Design the spring that holds one earth wire against a copper upright. Measure x outward from the upright's inner face and y up from the bar on which it stands.

- The upright is 0.91 mm thick. Its upper end is 2.7 mm wide and leans inward at 45° from y 8.3. The spring goes on over this end and stays on by itself.
- Wires of 0.08 to 2.5 mm², up to 2.3 mm across, drop down along the outer face and are gripped at about y 8.
- A 2.5 mm² wire must withstand a 50 N pull; a sloping roof above the spring's outer end backs it.
- A 3.5 × 0.5 mm screwdriver from above opens it, between the spring and a wall at x −6.1. A fixed stop ends the opening at 2.4 mm.
- Room: 4.4 mm wide, up to y 8.6, out to x 5.8.
- A few dozen openings, then years at up to 105 °C.
- 4,000,000 a year.

The force has to close on the upright itself, so I bend one strip into a loop. One leg rests on the inner face. The other crosses over the top, and its 2.9 mm window takes the upright and the wire. The window's outer edge stands tilted and bites the wire.

The strip is 301 stainless spring steel, 4.2 × 0.38 mm, punched, cropped, wrapped and stress relieved. I expect about 21 N on a 1.8 mm wire. With a 7 mm lever that is 21 × 7 / 0.101, about 1450 MPa, which is high for a lasting load. The resting leg is therefore bowed by 18° so that it bends too, and tapered slots spread the bending round the loop. Solid webs at the ends of the large bend tie the strip's two sides while it is wrapped.

The program draws the spring free, as it is made. Made to the shape in which it sits on the bare upright, it would not press there at all, so nothing would hold it on, and a 1.8 mm wire would get only about 17 N. The large bend is therefore formed 3° more open, at 185° instead of 188°. That sets the window's edge back by about 0.4 mm, and the 21 N counts on it: 21 × 1.8 / 2.2 is the 17 N without it.

A 30° shoulder sheds the screwdriver on to the back. The widest slot there is 2.5 mm, too narrow for the 3.5 mm blade to drop in. Pull-out and relaxation need tests.

The part in CadQuery (millimetres):

```python
"""Clamp spring, drawn free, as it is made.

Its origin is the top of the resting leg, on the face that lies against the upright, 7.4 above the bar.
"""

import math

import cadquery as cq

BAR_T = 0.91
SPRING_T, SPRING_W, SPRING_R = 0.38, 4.2, 1.55
BOW = 18  # the resting leg stands on its tip and its heel, and flattens as the clamp opens
SPRING_HEADING = -90 - BOW / 2
# The preload: the large bend sits at 188 degrees and SPRING_R, and is formed more open, which sets the window's edge back
BEND, BEND_R, SET_BACK = -185, 1.58, 0.37
SPRING_RUN = [(0.8, BOW, 12), (0.55, BEND, BEND_R), (0.4, 34, SPRING_R), (1.6, -96, SPRING_R), (1, -42, 4.8), (2.8, 0, 0)]
WINDOW_L, WINDOW_W = 4.1, 2.9  # its outer edge stands tilted to the wire, and bites
LEG_SLOT, BACK_SLOT = [(0.7, 2.9, 0.4), (2.3, 2.9, 2), (4.6, 1.6, 0.4)], [(11.4, 1.7, 0.4), (13.1, 2.5, 0.4)]
BEND_SLOTS = [[(5.2, 1.1, 0.3), (6.1, 0.6, 0.3)], [(9.1, 0.6, 0.3), (10.8, 1.5, 0.4)]]


def polar(length, heading):
    angle = math.radians(heading)
    return cq.Vector(length * math.cos(angle), length * math.sin(angle), 0)


SPRING_START = polar(SPRING_T / 2, SPRING_HEADING - 90)


def slot_corners(slot, start=0):
    """A slot of the clamp spring, laid along the X axis and measured from start."""
    side = [(place - start, width / 2, radius) for place, width, radius in slot]
    return side + [(x, -y, radius) for x, y, radius in reversed(side)]


def centre_line(start, heading, run, thickness):
    """The lines and arcs along the middle of a bent strip, in order."""
    at, edges = start, []
    for flat, angle, radius in run:
        end = at + polar(flat, heading)
        edges.append(cq.Edge.makeLine(at, end))
        at = end
        if angle:
            diameter = 2 * radius + thickness
            middle = at + polar(diameter * math.sin(math.radians(abs(angle) / 4)), heading + angle / 4)
            end = at + polar(diameter * math.sin(math.radians(abs(angle) / 2)), heading + angle / 2)
            edges.append(cq.Edge.makeThreePointArc(at, middle, end))
            at, heading = end, heading + angle
    return edges


def beside(edge, place, offset):
    """The point at a place (0 to 1) along an edge, moved to its left by offset."""
    at, way = edge.positionAt(place), edge.tangentAt(place)
    return at.x - way.y * offset, at.y + way.x * offset


def strip(edges, thickness, width):
    """A bent strip, centred on the XY plane."""
    half = thickness / 2
    section = cq.Workplane("XY", origin=(0, 0, -width / 2)).moveTo(*beside(edges[0], 0, half))
    for side, offset, end in ((edges, half, 1), (edges[::-1], -half, 0)):
        if end == 0:
            section = section.lineTo(*beside(side[0], 1, offset))
        for edge in side:
            if edge.geomType() == "CIRCLE":
                section = section.threePointArc(beside(edge, 0.5, offset), beside(edge, end, offset))
            else:
                section = section.lineTo(*beside(edge, end, offset))
    return section.close().extrude(width)


def slot_cutter(corners, plane, depth):
    """A slot with rounded corners, reaching depth to both sides of the plane."""
    cutter = (
        cq.Workplane(plane)
        .workplane(offset=-depth)
        .polyline([(x, y) for x, y, _ in corners])
        .close()
        .extrude(2 * depth)
    )
    for x, y, radius in corners:
        corner = plane.toWorldCoords((x, y)).toTuple()
        cutter = cutter.edges(cq.selectors.NearestToPointSelector(corner)).fillet(radius)
    return cutter


edges = centre_line(SPRING_START, SPRING_HEADING, SPRING_RUN, SPRING_T)
line = cq.Wire.assembleEdges(edges)
spring = strip(edges, SPRING_T, SPRING_W)

# the window's outer edge pulls the wire against the upright
window = cq.Workplane("XY").box(WINDOW_L, 2, WINDOW_W, centered=(False, False, True))
spring = spring.cut(window.translate((BAR_T - SET_BACK - WINDOW_L, 0, 0)))

for slot in (LEG_SLOT, *BEND_SLOTS, BACK_SLOT):
    middle = (slot[0][0] + slot[-1][0]) / 2
    at, way = line.positionAt(middle / line.Length()), line.tangentAt(middle / line.Length())
    plane = cq.Plane(origin=at, xDir=way, normal=cq.Vector(-way.y, way.x, 0))
    spring = spring.cut(slot_cutter(slot_corners(slot, middle), plane, 2 * SPRING_T))

result = spring
```
